- Two push keys on top of a household robot, in one piece, that keep dust and splashes out.
- Datum: the deck's inner face, midway between the keys.
- Two holes of 12.6 mm lie 22 mm apart. The outer surface is 5.0 mm above the datum.
- A circuit board lies 5.2 mm below the datum, is 64 x 22 mm, and is screwed up against this piece. Its screws stand 27.5 mm to either side.
- Under each hole the board has a push switch, 2.5 mm high.
- A finger presses with a few newtons, straight or at a slant. The key has to come back by itself.
- It should be found by touch.
- 100,000 a year.

Keys, return springs and seal can be one piece if the material is soft, so it is pressed in silicone.

Each key is 12 mm across, with 0.3 mm of play round it in its hole. It ends 0.4 mm above the outer surface, where a finger finds it. A web 0.8 mm thick joins the keys to the mat and bends as they go down, so it is both spring and splash guard.

A plunger about 4 mm across stands under each key and ends 2.6 mm from the board. That leaves 0.1 mm over the switch, so the switch isn't held down at rest.

A wall 1.6 mm thick runs round the mat, 43 x 20 mm outside. It is 5.4 mm high in a 5.2 mm gap. The board squeezes it by 0.2 mm and so seals it against the deck.

CAD program (build123d, mm):

```python
"""Keypad."""

from functools import cache
from build123d import *

def both(*points):
    """Each point and its mirror image across the centre line."""
    return [(side * x, y) for x, y in points for side in (1, -1)]


RIB_DRAFT = 0.6
TOP_Z = 17
DECK_Z = 22
KEYS, KEY_D = both((11, 131)), 12
KEY_BOARD_Z = 27.2


def outline(*corners):
    """A closed outline through (x, y) or (x, y, corner radius)."""
    with BuildSketch() as sketch:
        with BuildLine():
            Polyline(*[c[:2] for c in corners], close=True)
        make_face()
        for x, y, radius in (c for c in corners if len(c) > 2 and c[2]):
            fillet(sketch.vertices().sort_by_distance((x, y, 0))[0], radius)
    return sketch.sketch


def rect(x0, x1, y0, y1, r=0):
    with BuildSketch() as sketch:
        with Locations(((x0 + x1) / 2, (y0 + y1) / 2)):
            RectangleRounded(abs(x1 - x0), abs(y1 - y0), r) if r else Rectangle(abs(x1 - x0), abs(y1 - y0))
    return sketch.sketch


def centred(size, at=(0, 0), r=0, grow=0):
    return rect(at[0] - size[0] / 2 - grow, at[0] + size[0] / 2 + grow, at[1] - size[1] / 2 - grow, at[1] + size[1] / 2 + grow, r)


def prism(sketch, z0, z1, lean=RIB_DRAFT):
    """The sketch, true at z0, extruded to z1; its sides lean in by the draft, or out if that is negative."""
    solids = []
    for face in sketch.faces():
        with BuildPart() as feature:
            extrude(Pos(0, 0, z0) * face, amount=abs(z1 - z0), dir=(0, 0, z1 - z0))
            if lean:
                sides = [f for f in feature.faces() if abs(f.normal_at().Z) < 0.5]
                draft(sides, Plane((0, 0, z0), z_dir=(0, 0, z1 - z0)), lean)
        solids += feature.solids()
    return Part(solids)


def turned(*profile, at=(0, 0)):
    """A profile in (r, z), revolved about an upright axis."""
    with BuildPart() as feature:
        revolve(Plane.XZ * outline(*profile), Axis.Z)
    return Pos(*at) * feature.part


def join(*features):
    add([solid for feature in features for solid in feature.solids()])


def cut(*features):
    add([solid for feature in features for solid in feature.solids()], mode=Mode.SUBTRACT)


@cache
def make_keypad():
    """Two keys on thin webs, in a mat that the key board presses against the deck.

    It lies upside down: z = 0 is the deck's inner face, and z runs down to the board."""
    height, size = KEY_BOARD_Z - DECK_Z, (2 * KEYS[0][0] + KEY_D + 9, KEY_D + 8)
    top, centres = TOP_Z - DECK_Z - 0.4, [(x, 0) for x, _ in KEYS]
    with BuildPart() as keypad:
        add(prism(centred(size, r=3), 0, height + 0.2, 0))
        cut(prism(centred(size, r=1.4, grow=-1.6), 0.8, height + 1, 0))
        join(*[turned((0, top), (KEY_D / 2, top, 0.8), (KEY_D / 2, 0.4), (2, 0.8), (1.8, height - 2.6), (0, height - 2.6), at=at) for at in centres])
    return keypad.part


result = make_keypad()
```
